Sixteen of these conductors in each transfer panel, 48,000 a year, lead 45 A from a cable terminal to a contact tip. Distances run along the pole from the contactor's middle. A silver-alloy tip, 7 mm across, is brazed on at 12; a 2.9 mm thread-forming screw holds the part at 34.5; an M5 terminal screw clamps a cable lug at 45. It lies in a moulded channel with 11.2 mm of flat floor, between two ribs 10.3 apart at 15. The channel runs on to 59, and a moving carrier passes within 4 mm of the middle. The arc must be able to run outward from the tip over smooth metal. Ambient in the cabinet may reach 60 °C.

At this number a flat blank is the right form: pierced and blanked from 2.5 mm copper, then silver plated so that the clamped joint stays good when warm.

The strip is 10 mm wide from 7.5 to 30 mm, which passes between the ribs with 0.15 a side and carries the tip with 1.5 mm of copper on each side of it. From there to 50.5 it widens to 11, the most that lies flat in the channel. The width is needed at the terminal: beside the 5.3 mm hole 5.7 x 2.5 = 14 mm² remain, or 3.2 A/mm² at 45 A. The plain strip has 25 mm² and 1.8 A/mm².

From tip to terminal the resistance is about 23 microohms, so the strip itself makes only 0.05 W. A 3.2 mm hole takes the fixing screw. Corners are rounded to 0.2, and the top is flat between tip and fixing screw, so nothing holds the arc.

The model, in CadQuery:

```python
"""Fixed contact."""

import cadquery as cq

CONTACT_T = 2.5
LINK_W = 10
TIP_Y = 12
FIXING_Y = 34.5
SCREW_Y = 45
PALM = 11

result = (
    cq.Workplane("XY")
    .moveTo(0, TIP_Y - 4.5)
    .rect(LINK_W, FIXING_Y - TIP_Y, centered=(True, False))
    .extrude(CONTACT_T)
    .moveTo(0, FIXING_Y - 4.5)  # the palm lies flat between the partitions' rounded feet
    .rect(PALM, SCREW_Y - FIXING_Y + 10, centered=(True, False))
    .extrude(CONTACT_T)
    .edges("|Z")
    .fillet(0.2)
    .faces(">Z")
    .workplane(origin=(0, 0, 0))
    .pushPoints([(0, FIXING_Y)])
    .hole(3.2)
    .pushPoints([(0, SCREW_Y)])
    .hole(5.3)
)
```
